Two PVC tubes, 33 mm outside and 44 mm apart, must be shut in turn by a loose wedge, and this body holds both and gives the wedge its seats. Stations run up the tubes' middle line: the inlet housing joins at 30 with a 72 × 33.2 mm waterway and side tongues 12 mm tall, 35.9 mm over their faces; the wedge's apex, 3.35 mm in radius, is centred near 94, and the wedge reaches 70.5 mm down from that centre, is 30.8 mm wide and 32° in angle, points up the line and must swing 22°, over two keepers fixed below it that let it drop 0.9 mm at most; the tubes end at 110, and a barbed strap tab, 5 × 8 mm, enters 14.5 mm deep from station 63 and catches at 10 mm, 52 mm to the lower tube's side. The joints carry a 100 N pull along the tubes and the passages see surges of 1 bar, under pool water, in 20,000 bodies a year.

A 32° wedge that swings 22° needs a V of 54°. Its two faces are the seats, and a notch of 3.5 mm radius at the top guides the wedge's apex, which the keepers below hold up in it. Each passage breaks through one face and widens to 30 mm at its tube.

The body is moulded in ABS, which cements to PVC. The halves part on the middle plane; one slide draws the chamber and the other the sockets, both along the tubes.

The sockets are 20 and 30 mm deep and close to 32.92 mm at the shoulder, so they grip the tube while the cement cures. Even on the shorter one alone, 100 N over π × 33 × 20 mm² is 0.05 MPa.

Three swept blades stiffen each flat side: two cross it, where pressure would bend it, and one runs along its edge at the upper seat. Pockets beside the chamber take the tongues with 0.1 mm for cement. The strap's slot ends in a window where its barbs catch. A ribbed bracket sits on the upper socket.

CAD program (build123d, mm):

```python
"""Valve body. z runs up the tubes."""

import math
from build123d import *

WALL = 2.5
DRAFT = 1.0
CORE_DRAFT = 0.6
LEAD_IN = 0.6
LEAN = 45
TUBE_D = 33
TUBE_X = 22
TUBE_START = 110
SOCKET_D = 38
SOCKET_GRIP = 0.08  # a cement socket closes on its tube at the shoulder
DISC_R = 225
JOINT_STATION = 30
MOUTH_HALF = 36
THROAT_HALF = 16.6
LAP_X, LAP_H, LAP_T, CEMENT_GAP = (-31, 28), 12, 1.35, 0.1
MOUTHS = ((TUBE_X, 130), (-TUBE_X, 140))  # upper and lower socket: offset, station
PASSAGE_R, PASSAGE_END, PASSAGE_END_R, PASSAGE_WALL = 15, 33, 12, 3.4
V_STATION, V_ANGLE = 102, 27
NOTCH_R = 3.5
WEB_STATIONS = (98, 126)
SPINE_H = 2
BRACKET_STATIONS, BRACKET_TOP, BRACKET_R, BRACKET_RIB, BRACKET_BAR_HALF = (105.5, 117, 128.5), 54, 14, 2, 3
BLADE_T = 2.8
BLADES = ((1.8, 2, 74, 33), (-25, 19, 64, 35), (-41, 31, 56, 31))  # height over the upper seat, from and to along it, half span
HOLDER_X, HOLDER_STATIONS, HOLDER_WALL = -52, (47.5, 63), 2.5
SHELF_STATION, SHELF_LENGTH, SHELF_HALF = 56, 31, 10
STRAP_T = 5
TAB_W = 8
CLIP_SEAT = 10
CLIP_BARB = 0.75
CLIP_PLAY = 0.15


def tan(degrees):
    return math.tan(math.radians(degrees))


def sin(degrees):
    return math.sin(math.radians(degrees))


ON_FLOOR = (Align.CENTER, Align.CENTER, Align.MIN)


def outline(points, plane=Plane.XZ):
    """A polygon; a third number rounds that corner."""
    with BuildSketch(plane) as sketch:
        Polygon(*[p[:2] for p in points], align=None)
        for p in points:
            if len(p) > 2:
                fillet(sketch.vertices().sort_by_distance((p[0], p[1], 0))[0], p[2])
    return sketch.sketch


def turned(*points):
    """The solid that a half section of (radius, height) sweeps about z."""
    with BuildPart() as part:
        revolve(outline(points), Axis.Z)
    return part.part


def rib(points, half, draft=DRAFT):
    """A side outline drawn out to both sides of the middle plane, with draft."""
    with BuildPart() as part:
        extrude(outline(points), half, both=True, taper=draft)
    return part.part


def window(points, half):
    """An opening through both sides of the middle plane, where it is narrowest; points give its outline at half."""
    with BuildPart() as part:
        for side in (1, -1):
            extrude(outline(points, Plane.XZ.offset(side * half)), half, (0, side, 0), taper=DRAFT)
    return part.part


def bar(rows):
    """A long bar along x whose half width is given at some heights: rows of (z, half width)."""
    with BuildPart() as part:
        extrude(outline([(y, z) for z, y in both_sides(rows)], Plane.YZ), 2 * DISC_R, both=True)
    return part.part


def oblong(x0, x1, y0, y1):
    return [(x0, y0), (x1, y0), (x1, y1), (x0, y1)]


def both_sides(points):
    """The closed outline of which points give the +y half."""
    return [*points, *[(p[0], -p[1], *p[2:]) for p in reversed(points)]]


def socket_bore(mouth, bottom, grip=SOCKET_GRIP):
    """Half section of a cement socket for a tube, from its mouth to its shoulder."""
    r = (TUBE_D - grip) / 2
    wide, way = r + abs(mouth - bottom) * tan(CORE_DRAFT), math.copysign(1, bottom - mouth)
    return [(wide + LEAD_IN, mouth), (wide, mouth + way * LEAD_IN), (r, bottom)]


def lap(play):
    """Outside of the tongues on the inlet's side walls, in the valve body's frame. They put the cement in shear."""
    low, top, half = JOINT_STATION - 1, JOINT_STATION + LAP_H + play, THROAT_HALF + LAP_T + play
    with BuildPart() as part:
        add(rib([(LAP_X[0] - 2 * play, low), (LAP_X[1] + play, low), (LAP_X[1] - 1 + play, top), (LAP_X[0] + LAP_H + 2 - play, top)], 2 * half, 0))
        add(bar([(low, half), (top, half - (top - low) * tan(DRAFT))]), mode=Mode.INTERSECT)
    return part.part


def seat_outline(wall, bottom):
    """The V of the two seats with the notch for the flapper, wall outside the chamber."""
    apex, half = V_STATION + wall / sin(V_ANGLE), MOUTH_HALF + wall
    knee = apex - (half - 0.1) / tan(V_ANGLE)
    return [(0, apex, NOTCH_R + wall), (0.1 - half, knee), (-half, bottom), (half, bottom), (half - 0.1, knee)]


def chamber(bottom):
    with BuildPart() as room:
        add(rib(seat_outline(0, bottom), 2 * THROAT_HALF, 0))
        add(bar([(z, THROAT_HALF - (z - JOINT_STATION) * tan(CORE_DRAFT)) for z in (bottom, V_STATION)]), mode=Mode.INTERSECT)
    return room.part


def tab_slot(top):
    """The slot for the strap's tab, down to the window in which its barbs catch."""
    rise = top - (HOLDER_STATIONS[1] - CLIP_SEAT - 0.2)
    t, w = (size / 2 + CLIP_PLAY + rise * tan(CORE_DRAFT) for size in (STRAP_T, TAB_W))
    with BuildPart() as slot:
        extrude(outline(oblong(HOLDER_X - t, HOLDER_X + t, -w, w), Plane.XY.offset(top)), rise, (0, 0, -1), taper=CORE_DRAFT)
    return slot.part


socket_r, end_r = SOCKET_D / 2, PASSAGE_END_R + PASSAGE_WALL
first, last = BRACKET_STATIONS[0], BRACKET_STATIONS[-1]
with BuildPart() as bracket:
    for station in BRACKET_STATIONS:
        add(rib(oblong(TUBE_X, BRACKET_TOP + 1, station - BRACKET_RIB / 2, station + BRACKET_RIB / 2), BRACKET_R + 1, CORE_DRAFT))
    add(rib(oblong(BRACKET_TOP - BRACKET_RIB, BRACKET_TOP + 1, first, last), BRACKET_BAR_HALF))
    with Locations((BRACKET_TOP - BRACKET_R, 0)):
        Cylinder(BRACKET_R, 2 * last, align=ON_FLOOR, mode=Mode.INTERSECT)
with BuildPart() as body:
    # valve box and the two sockets that run into it
    add(rib(seat_outline(WALL, JOINT_STATION - 1), THROAT_HALF + WALL, CORE_DRAFT))
    split(bisect_by=Plane.XY.offset(JOINT_STATION), keep=Keep.TOP)
    for x, mouth in MOUTHS:
        with Locations((x, 0)):
            add(turned((0, PASSAGE_END), (end_r, PASSAGE_END), (socket_r, TUBE_START), (socket_r, mouth), (0, mouth)))
    add(rib(oblong(-TUBE_X / 2, TUBE_X / 2, *WEB_STATIONS), WALL / 2, 0))
    # spine and ribbed bracket on the upper socket
    add(rib([(TUBE_X, PASSAGE_END + 2), (TUBE_X + end_r + 0.5, PASSAGE_END + 2), (TUBE_X + socket_r + SPINE_H, first), (TUBE_X, first)], WALL / 2, 0))
    add(bracket.part)
    # swept blades stiffen the flat sides
    for height, start, end, half in BLADES:
        with BuildPart(mode=Mode.PRIVATE) as blade:
            add(rib(oblong(start - 1, end + 1, -BLADE_T / 2, BLADE_T / 2), half + 1, CORE_DRAFT))
            plan = both_sides([(start, THROAT_HALF - 1), (start + 6, THROAT_HALF + 4.5, 6), (end - 1, half, 7), (end, THROAT_HALF - 1)])
            extrude(outline(plan, Plane.XY), BLADE_T, both=True, mode=Mode.INTERSECT)
        with Locations(Pos(0, 0, V_STATION) * Rot(0, 90 - V_ANGLE, 0) * Pos(0, 0, height)):
            add(blade.part)
    # holder for the strap's tab, tied to the lower socket by a shelf that lies level when the tubes lean at 45°
    half_t = STRAP_T / 2 + HOLDER_WALL
    add(rib(oblong(HOLDER_X - half_t, HOLDER_X + half_t, HOLDER_STATIONS[0] - HOLDER_WALL, HOLDER_STATIONS[1]), TAB_W / 2 + HOLDER_WALL + 0.3))
    with Locations(Pos(HOLDER_X - half_t, 0, SHELF_STATION) * Rot(0, 90 - LEAN, 0)):
        add(rib(oblong(-WALL, SHELF_LENGTH, 0, WALL), SHELF_HALF))
    add(rib([(HOLDER_X, SHELF_STATION - 3), (-TUBE_X - end_r + 1, PASSAGE_END + 5), (-TUBE_X - end_r + 1, SHELF_STATION - 7)], WALL / 2, 0))
    # waterways
    add(chamber(JOINT_STATION - 1), mode=Mode.SUBTRACT)
    add(lap(CEMENT_GAP), mode=Mode.SUBTRACT)
    for x, mouth in MOUTHS:
        with Locations((x, 0)):
            add(turned((0, mouth), *socket_bore(mouth, TUBE_START), (PASSAGE_R, TUBE_START), (PASSAGE_END_R, PASSAGE_END), (0, PASSAGE_END)), mode=Mode.SUBTRACT)
    add(tab_slot(HOLDER_STATIONS[1] + 1), mode=Mode.SUBTRACT)
    barbs = STRAP_T / 2 + CLIP_BARB + 0.3
    add(window(oblong(HOLDER_X - barbs, HOLDER_X + barbs, HOLDER_STATIONS[0], HOLDER_STATIONS[1] - CLIP_SEAT + 0.2), SHELF_HALF + 1), mode=Mode.SUBTRACT)

result = body.part
```
